A hand valve for helium has a stem sealed by a PTFE packing. We still lack the nut that presses on it.

All heights are from the face of the panel that holds the valve. The brass body ends at 14 with an M12 x 1 outside thread. The packing is 8 outside and 4.7 inside; it starts at 8 in the body and stands out to 16. The 4.7 stem turns and moves 1.5 outward as the valve opens. Below, a panel nut reaches to 4. Above, with the valve shut, the knob's underside is at 20.

Pressure behind the packing can reach 29.6 bar. The nut is set with a spanner and stays on. One for each machine, 2,000 a year.

Between panel nut and knob there are 16 mm. The nut takes 12 of them, from 6 to 18, and so clears both by 2 mm. I turn it from 14.3 mm brass hexagon bar, whose flats stay for the spanner. It leaves 1.1 mm outside the M12 thread at the flats, which is little but enough: pressure on the packing's ring pushes up with only 2.96 × 33 = 97 N.

A floor 2 mm thick at 16 mm presses on the packing through a loose brass ring, 7.9 mm outside, 5 mm inside and 3 mm high. The 5 mm holes of floor and ring leave the stem 0.15 mm all round, so the stem turns freely while the PTFE has hardly a gap to creep into along it.

The ring also holds the packing outward. If the packing itself stood out to the floor, the nut's 11 mm bore would leave a gap 1.5 mm wide and 2 mm high round it above the body's end at 14. That gap takes 90 mm³ of PTFE, while the nut's last 0.4 mm of travel displaces only 0.4 × 33 = 13 mm³, so the packing could creep out there and the seal go slack. The ring reaches 1 mm into the body, with 0.05 mm all round, and keeps the PTFE in. I ask the packing's designer to shorten the packing from 8 to 5 mm, so that it ends at 13, and to supply the ring with it. The model still has the 8 mm packing and lacks the ring, so the nut isn't to be made until both are settled.

The thread is 8.4 mm long and engages the body for 8 mm. That leaves 0.4 mm to follow the packing as it settles, less than half a turn. Once that is used up, the packing has to be replaced; it's the price of the short space.

CAD program (build123d, mm):

```python
"""Packing nut."""

from math import cos, radians, sin, sqrt, tan
from build123d import *

SMALL_AF = 14.287
VALVE_THREAD = 12
NPT_HALF, NPT_QUARTER, NPT_EIGHTH = 21.2, 13.5, 10.2  # where they engage by hand; cut with their taper and drawn parallel
NPT_CORES = {NPT_HALF: 18.8, NPT_QUARTER: 11.6, NPT_EIGHTH: 9}
Z = Vector(0, 0, 1)


def up(height):
    return Pos(0, 0, height)


def polar(radius, angles):
    return [(radius * cos(radians(a)), radius * sin(radians(a))) for a in angles]


def core_hole(d, pitch):
    """The hole in which a thread is cut; taper pipe threads are deeper."""
    return NPT_CORES.get(d, round(d - pitch, 1))


def rounded_line(points, radii, closed=False):
    """Lines through the points, with an arc of the given radius at each corner."""
    spans = []
    for k, (b, radius) in enumerate(zip(points, radii)):
        if not radius:
            spans.append((b, None, b))
            continue
        u, v = (points[k - 1] - b).normalized(), (points[(k + 1) % len(points)] - b).normalized()
        half = radians(u.get_angle(v)) / 2
        spans.append((b + u * (radius / tan(half)), b + (u + v).normalized() * (radius / sin(half) - radius), b + v * (radius / tan(half))))
    edges = []
    for span, following in zip(spans, spans[1:] + spans[:closed]):
        if span[1] is not None:
            edges.append(Edge.make_three_point_arc(*span))
        edges.append(Edge.make_line(span[2], following[0]))
    return Wire(edges)


def outline(points):
    """A sketch from its corners, (u, v) or (u, v, radius)."""
    return Face(rounded_line([Vector(*p[:2]) for p in points], [p[2] if len(p) > 2 else 0 for p in points], closed=True))


def turned(profile, mode=Mode.ADD):
    """Revolves corners (diameter, z) or (diameter, z, radius) about z."""
    revolve(Plane.XZ * outline([(p[0] / 2, *p[1:]) for p in profile]), Axis.Z, mode=mode)


def hexagon(flats, z0, z1):
    """A hexagon with chamfered corners."""
    tip, edge = flats / sqrt(3), 0.05 * flats
    bar = Solid.extrude(up(z0) * outline(polar(tip, range(0, 360, 60))), Z * (z1 - z0))
    blank = outline([(0, z0), (0.49 * flats, z0), (1.02 * tip, z0 + edge), (1.02 * tip, z1 - edge), (0.49 * flats, z1), (0, z1)])
    add(bar & Solid.revolve(Plane.XZ * blank, 360, Axis.Z))


PACKING_Z = (8, 13)
RING_H = 3  # loose brass ring between packing and floor, 7.9 outside and 5 inside
GLAND_SCREW = (6, 14.4)
GLAND_HOLE = 5

(mouth, end), minor, floor = GLAND_SCREW, core_hole(VALVE_THREAD, 1), PACKING_Z[1] + RING_H
with BuildPart() as gland:
    hexagon(SMALL_AF, mouth, 18)
    turned([(0, mouth), (VALVE_THREAD, mouth), (VALVE_THREAD, end), (minor, end), (minor, floor), (GLAND_HOLE, floor), (GLAND_HOLE, 18), (0, 18)], Mode.SUBTRACT)

result = gland.part
```
